This shaft winds a breaker's closing spring and drives the closing cam.

Datum: the cam's mid-plane; positions in mm to the right.
- Backstop clutch, bore 25, from -41 to -26. Its 8 x 5 x 14 key enters from the left. It alone places the shaft lengthwise.
- Ball bearing 6205 from 166 to 181, pressed into its housing. Retaining compound holds its inner ring, and the backstop's, on the shaft.
- Five hubs, bore 25, each held by an 8 mm cross pin at -12, 15.5, 72, 156.5 and 194. The pins stand square to arms at 0, 0, -10, -23 and -96.6 degrees.
- A sprocket's 25 mm bush turns freely from 120.8 to 140.8 and needs a stop on its left.
- The spring pulls sideways with up to 3320 N at 233; torque up to 53 N m.
- 10,000 operations. 1500 a year.

Everything has a 25 mm bore and must slide on from an end, so the shaft is one diameter throughout, ground centreless to 24.98 mm. It is 244.5 mm long.

Bending governs, not torque. The spring pulls 59.5 mm outside the right bearing: 3320 N x 59.5 mm = 198 N m. The weakest section is the pin hole at 156.5, which still sees 181 N m. With the spring charged that hole lies nearly in line with the pull, and about 780 mm³ of section modulus remain: 230 MPa. Quenched and tempered 42CrMo4 bears that; mild steel would be at its yield point.

Circlip grooves on both sides of the backstop fix the shaft lengthwise, and a third stops the sprocket's bush. The keyway is 3.1 mm deep and runs out through the left end, so that the key can enter. One jig drills all five pin holes, which sets the hubs' angles to each other.

CAD program (CadQuery, mm):

```python
"""Charging shaft. Its z runs to the right from the cam's mid-plane; angles turn from x, the rear, to y, which is up."""

import math
import cadquery as cq


def bearing_of(way):
    return math.degrees(math.atan2(way.y, way.x))


SNUG = 0.02
END_PLAY = 0.1
SIDE_PLAY, FLOAT = 0.5, 0.2  # between levers that pass each other, and at a welded, coated plate; round what sits loose on a pin
CIRCLIPS = {12: (11.5, 1, 1.8), 16: (15.2, 1, 2.2), 18: (17, 1.2, 2.4), 25: (23.9, 1.2, 3)}  # DIN 471: groove, thickness, width
INNER_X = 40
OUTER_X = 180
BEARING = (25, 33.6, 52, 15)  # 6205, and the backstop CSK25 PP: bore, inner ring, outside, width
CHARGING_SEAT = (BEARING[2] - SNUG, 14)
HUB_D = 44
HUB_L = 36
HUB_PIN = 12
HUB_PIN_D = 8
CLOSE_LATCH_X = 72
CHARGE = cq.Vector(92, 380)
CHARGE_D = 25
CHARGED = 190
CAM_HUB = (-HUB_L / 2, 7)
FLYWHEEL_X = CAM_HUB[1] + SIDE_PLAY
FLYWHEEL_HUB = 16
STOP_ANGLE = 180 - CHARGED
SPRING_CRANK_X = 187
SPRING_ANCHOR = cq.Vector(58, 84)
SPRING_ANGLE = bearing_of(SPRING_ANCHOR - CHARGE)
PAWL_X = 141
RATCHET_SET = -23
RATCHET_PIN = 15.5
CHARGE_BEARINGS = (CHARGING_SEAT[1] - BEARING[3] - INNER_X, OUTER_X - CHARGING_SEAT[1])
KEY_W = 8
KEY_L = 14
KEY_SEAT = CHARGE_D / 2 - 3.1
SPROCKET_BUSH_L = 20
SPROCKET_BUSH_X = PAWL_X - FLOAT - SPROCKET_BUSH_L
CHARGE_CLIPS = [CHARGE_BEARINGS[0] - CIRCLIPS[CHARGE_D][1], CHARGE_BEARINGS[0] + BEARING[3], SPROCKET_BUSH_X - END_PLAY - CIRCLIPS[CHARGE_D][1]]  # the backstop alone places the shaft
CHARGE_PINS = [(-HUB_PIN, 0), (FLYWHEEL_X + FLYWHEEL_HUB / 2, 0), (CLOSE_LATCH_X, STOP_ANGLE), (PAWL_X + RATCHET_PIN, RATCHET_SET), (SPRING_CRANK_X + 7, SPRING_ANGLE)]


def grooved_shaft(diameter, start, end, *clips):
    """Turns a shaft, with a DIN 471 groove for the ring that lies above each z."""
    groove, thick, _ = CIRCLIPS[round(diameter)]
    radius = diameter / 2
    grooves = [p for z in clips for p in ((radius, z - 0.05), (groove / 2, z - 0.05), (groove / 2, z + thick + 0.05), (radius, z + thick + 0.05))]
    profile = [(0, start), (radius - 0.5, start), (radius, start + 0.5), *grooves, (radius, end - 0.5), (radius - 0.5, end), (0, end)]
    return cq.Workplane("XZ").polyline(profile).close().revolve(360, (0, 0, 0), (0, 1, 0))


def cross_hole(diameter, z, angle=0):
    """The drill for a cross pin, square to the arm that points at that angle."""
    return (
        cq.Workplane("XZ")
        .center(0, z)
        .circle(diameter / 2)
        .extrude(HUB_D / 2 + 0.5, both=True)
        .rotate((0, 0, 0), (0, 0, 1), angle)
    )


key = CHARGE_BEARINGS[0]
keyway = (
    cq.Workplane("XZ", origin=(0, KEY_SEAT, 0))
    .center(0, key + FLOAT / 2)
    .slot2D(2 * KEY_L + FLOAT + KEY_W, KEY_W, 90)
    .extrude(-(CHARGE_D - KEY_SEAT))
)

shaft = grooved_shaft(CHARGE_D - SNUG, CHARGE_CLIPS[0] - 1.8, SPRING_CRANK_X + 13.5, *CHARGE_CLIPS).cut(keyway)
for x, angle in CHARGE_PINS:
    shaft = shaft.cut(cross_hole(HUB_PIN_D, x, angle))

result = shaft
```
